Wafers of 100 to 200 mm are held by suction on this chuck while a spin coater turns them at up to 12,000 rpm. It is pushed onto the shaft by hand, at any angle, and pulled off for cleaning. Heights in mm from the shaft's top end:

- Shaft: 11.97 thick down to -9.5, then 12.97. An O-ring, 12.6 across on a 9.6 root, sits at -5. A hardened cross pin, 2 x 18, at -12.5 drives the chuck.
- Still splash collar round the shaft: bore 22, from -20 up to 0.
- Lid: at 22.

Vacuum of -85 kPa comes up the shaft's 5 mm bore. A gauge centres the 200 mm wafer from the chuck's rim. Peak torque is 0.95 N m, and a hand may press down with 150 N. Photoresist, PGMEA, acetone and isopropanol reach it daily. We need 200 a year.

A 100 mm wafer must cover the chuck, or resist would land on it, so the face is 92 mm across. A face of 96 mm would suit a full disc only: the 32.5 mm flat of a standard 100 mm silicon wafer lies √(50² − 16.25²) = 47.3 mm from its centre, and would leave 0.7 mm of the rim bare. At 92 mm the flat overhangs the rim by 1.3 mm, and 2.1 mm is left outside the O-ring's groove. The gauge's designer is asked to make its toes 2 mm longer than a 96 mm face would need, so that they meet this rim with the 200 mm wafer on centre. An O-ring near the rim seals a circle of about 85 mm: 85 kPa × π/4 × 0.085² = 482 N. Its groove is 1.7 mm deep for a 2 mm cord. Four ring grooves and six rays, 0.6 mm deep, spread the suction.

It is turned from 6061-T6, so the gauge's rim runs true with the bore, then hard anodised against wear and balanced. The plate thins from 6.5 mm to 3.5 mm at the rim to save inertia.

The 20 mm hub clears the collar by 1 mm a side, and its 18 mm socket rests on the shaft's end. Six notches, 2.1 mm wide, have ramps that meet in ridges, so the pin finds one from any angle. Each pin end pushes with 0.95 / (2 × 0.00775) = 61 N.

The notches stop 7.5 mm up, in the 13 mm mouth. Only beyond them does an unbroken cone close the O-ring into the 12 mm bore, so no edge cuts it.

The model, in FreeCAD:

```python
"""Chuck. For substrates of 100 to 200."""

import math
import FreeCAD as App
import Part
from FreeCAD import Vector

LEAD_SLOPE = math.tan(math.radians(30))  # of the lead-in at the socket's mouth
SHAFT_NOSE_D = 12
SHAFT_LAND_D = 13
CHUCK_D, CHUCK_TOP, CHUCK_HUB_D, CHUCK_SOCKET, CHUCK_NOTCH, CHUCK_NOTCH_ANGLES, CHUCK_RAMP = 92, 8, 20, 18, (2.1, 7.5), (0, 60, 120), 5  # the rim stays 1.3 inside the flat of a 100 wafer
CHUCK_RIM_T, CHUCK_WEB_T, CHUCK_WEB_D = 3.5, 6.5, 32
CHUCK_LEAD_IN = (9, 10.5)  # depths of the unbroken cone that closes the O-ring, beyond the notches
CHUCK_RING = 82.8
CHUCK_RING_W = 2.5
CHUCK_RING_DEPTH = 1.7
CHUCK_GROOVE_RS, CHUCK_RAYS, CHUCK_RAY_R, CHUCK_GROOVE_W, CHUCK_GROOVE_DEPTH = (10, 18, 26, 34), (0, 60, 120), 37, 1.6, 0.6
PASSAGE_D = 3


def make_ring(inner, outer, height, z):
    ring = Part.makeCylinder(outer / 2, height, Vector(0, 0, z))
    return ring.cut(Part.makeCylinder(inner / 2, height, Vector(0, 0, z)))


def chuck_blank(rim_d, rim_t, passage_d):
    """The turned body: a hub, and a rim that roofs the splash collar; z = 0 is the floor of its socket, which sits on the shaft's tip."""
    rim, hub, mouth, socket, passage = [d / 2 for d in (rim_d, CHUCK_HUB_D, SHAFT_LAND_D, SHAFT_NOSE_D, passage_d)]
    web, (wide, narrow) = CHUCK_TOP - CHUCK_WEB_T, [depth - CHUCK_SOCKET for depth in CHUCK_LEAD_IN]
    fillet = 0.8  # between hub and web
    corners = [(hub + fillet, web), (CHUCK_WEB_D / 2, web), (rim, CHUCK_TOP - rim_t), (rim, CHUCK_TOP), (passage, CHUCK_TOP),
               (passage, 0), (socket, 0), (socket, narrow), (mouth, wide), (mouth, 3 - CHUCK_SOCKET), (mouth + 3 * LEAD_SLOPE, -CHUCK_SOCKET),
               (hub - 0.5, -CHUCK_SOCKET), (hub, 0.5 - CHUCK_SOCKET), (hub, web - fillet)]
    lines = Part.makePolygon([Vector(r, 0, z) for r, z in corners])
    bulge = fillet * (1 - math.sqrt(0.5))
    arc = Part.Arc(Vector(hub, 0, web - fillet), Vector(hub + bulge, 0, web - bulge), Vector(hub + fillet, 0, web))
    section = Part.Face(Part.Wire(lines.Edges + [arc.toShape()]))
    return section.revolve(Vector(0, 0, 0), Vector(0, 0, 1), 360)


def drive_notches():
    """Six notches for the drive pin; their ramps meet in ridges, so that the pin turns the spindle into one as the chuck is pushed on."""
    flank, depth = CHUCK_NOTCH[0] / 2, CHUCK_NOTCH[1]
    half = [(CHUCK_RAMP, 0), (flank, CHUCK_RAMP - flank), (flank, depth)]
    corners = half + [(-u, v) for u, v in reversed(half)]
    points = [Vector(-CHUCK_HUB_D, u, v - CHUCK_SOCKET) for u, v in corners]
    notch = Part.Face(Part.makePolygon(points + points[:1])).extrude(Vector(2 * CHUCK_HUB_D, 0, 0))
    return [notch.rotated(Vector(0, 0, 0), Vector(0, 0, 1), angle) for angle in CHUCK_NOTCH_ANGLES]


def vacuum_grooves(ring_radii, ray_radius, rays=CHUCK_RAYS):
    floor, w = CHUCK_TOP - CHUCK_GROOVE_DEPTH, CHUCK_GROOVE_W / 2
    rings = [make_ring(2 * (r - w), 2 * (r + w), CHUCK_GROOVE_DEPTH, floor) for r in ring_radii]
    a, b = Vector(-ray_radius, -w, floor), Vector(ray_radius, -w, floor)
    c, d = Vector(ray_radius, w, floor), Vector(-ray_radius, w, floor)
    slot = Part.Wire([
        Part.LineSegment(a, b).toShape(),
        Part.Arc(b, Vector(ray_radius + w, 0, floor), c).toShape(),
        Part.LineSegment(c, d).toShape(),
        Part.Arc(d, Vector(-ray_radius - w, 0, floor), a).toShape(),
    ])
    ray = Part.Face(slot).extrude(Vector(0, 0, CHUCK_GROOVE_DEPTH))
    slots = [ray.rotated(Vector(0, 0, 0), Vector(0, 0, 1), angle) for angle in rays]
    return slots[0].multiFuse(slots[1:] + rings).removeSplitter()


chuck = chuck_blank(CHUCK_D, CHUCK_RIM_T, PASSAGE_D)
for notch in drive_notches():
    chuck = chuck.cut(notch)
chuck = chuck.cut(vacuum_grooves(CHUCK_GROOVE_RS, CHUCK_RAY_R))
# the O-ring is stretched 1% into its groove, so that it stays when the wafer is lifted
chuck = chuck.cut(make_ring(CHUCK_RING, CHUCK_RING + 2 * CHUCK_RING_W, CHUCK_RING_DEPTH, CHUCK_TOP - CHUCK_RING_DEPTH))

result = chuck
Part.show(result)
```
